A breaker's short-circuit release needs a fixed pole that draws in a steel plunger of 4.7 mm diameter and stops it after 2.8 of travel. Heights count from the outer face of a steel yoke leg, which is 1 thick and has a 5.0 mm eye; below the leg a plastic tube with a 4.9 mm bore guides the plunger, whose end rests at -7.8, and above it a rib of the case stands at +0.65. A 1.5 mm striker rod on the plunger passes right through the pole, and a return spring of 2.2 mm diameter, 6.3 long at rest, stands on the plunger's end round that rod. The pole must withstand the plunger's blow at every fault, and 400,000 are made each year.

The pole must carry magnetic flux, let a rod through and take blows from below. Low-carbon steel conducts flux well and heads cold, and at 400,000 a year heading wastes far less steel than turning. Zinc protects it from rust.

- The shank ends 5 below the leg's outer face, so the plunger stops after 7.8 - 5 = 2.8.
- The shank is 4.85 and plain, and slips into the 4.9 tube without straining the plastic.
- Only the neck is knurled. At 5.1 it bites into the leg's 5.0 eye, where the flux must cross.
- The head, 6.2 in diameter and 0.6 high, lies between the leg and the case's rib, which keeps the plunger from knocking the pole out.
- The rod has a bore of 1.7.
- A cup of 2.4 takes the spring. It is 3.5 deep, the spring's length after the stroke (6.3 - 2.8), so the plunger can close fully on the pole's face.

The part in CadQuery (millimetres):

```python
"""Pole core. Its knurled neck holds in the yoke's leg, and its head lies between the leg and a rib of the case. Its plain shank slips into the tube, and is cupped for the plunger's spring. The face that the plunger strikes is z = 0, and the leg's outer face is z = 5."""

import cadquery as cq

SEAT = 0.05  # play beside a part that lies in a moulded seat
PLUNGER_SPRING = (2.2, 0.16, 6.3, 8.6, 10)
YOKE_T = 1
TUBE_BORE = 4.9
CORE_L, CORE_CHAMFER, CORE_NECK_D, CORE_HEAD_D, CORE_HEAD_H = 5, 0.2, 5.1, 6.2, 0.6
PLUNGER_STROKE = 2.8
STRIKER_D = 1.5

CORE_D, CORE_BORE, CORE_GRIP, CORE_TOP = TUBE_BORE - SEAT, STRIKER_D + 0.2, CORE_L - YOKE_T, CORE_L + CORE_HEAD_H
CORE_CUP_D, CORE_CUP_L = PLUNGER_SPRING[0] + 0.2, PLUNGER_SPRING[2] - PLUNGER_STROKE
CORE_OUTSIDE = [(CORE_D / 2 - CORE_CHAMFER, 0), (CORE_D / 2, CORE_CHAMFER), (CORE_D / 2, CORE_GRIP), (CORE_NECK_D / 2, CORE_GRIP + CORE_CHAMFER),
                (CORE_NECK_D / 2, CORE_L), (CORE_HEAD_D / 2, CORE_L), (CORE_HEAD_D / 2, CORE_TOP)]

core = (
    cq.Workplane("XZ")
    .polyline([(0, 0), *CORE_OUTSIDE, (0, CORE_TOP)])
    .close()
    .revolve(360, (0, 0, 0), (0, 1, 0))
    .faces("<Z")
    .workplane()
    .cboreHole(CORE_BORE, CORE_CUP_D, CORE_CUP_L)
)

result = core
```
